A stretched muscle in an arching underwater robot pulls down on the rail at each side of the body, and this piece keeps the rail from bowing. The rail is phenolic laminate, 6.5 mm wide, 0.4 mm thick and 90 mm long, with a free upper face. Measured along the rail from its middle, the stretch without support runs from −21 to +23 mm. There the pull is about 0.4 N, square to the rail's face and evenly spread. The rail alone would bow by about 1.8 mm; less than 0.5 mm is wanted. Added weight slows the beat, so the piece should stay local. Ten a year are needed.

Bending stiffness goes with the cube of thickness. A second layer as thick as the rail, glued to it, makes the pair eight times as stiff and cuts the bow from 1.8 to about 0.2 mm. So the piece is a strip of the same 0.4 mm phenolic laminate, routed from the same sheet, with no second stock to buy.

It takes the rail's full 6.5 mm width, for stiffness and glue area. It is 44 mm long, as long as the unsupported stretch, because material beyond it would add weight where the rail is already held. Centred on the rail, it ends 1 mm short of that stretch at the front and runs 1 mm past it at the rear. The corners have 0.5 mm radii.

The part in CadQuery (millimetres):

```python
"""Doubler. Stiffens the rail against the muscle's pull, along the rail's unsupported stretch."""

import cadquery as cq

RAIL_WIDTH = 6.5
SMALL_R = 0.5
DOUBLER_LENGTH = 44
FRAME_T = 0.4

result = (
    cq.Workplane("XY")
    .rect(RAIL_WIDTH, DOUBLER_LENGTH)
    .extrude(FRAME_T)
    .edges("|Z")
    .fillet(SMALL_R)
)
```
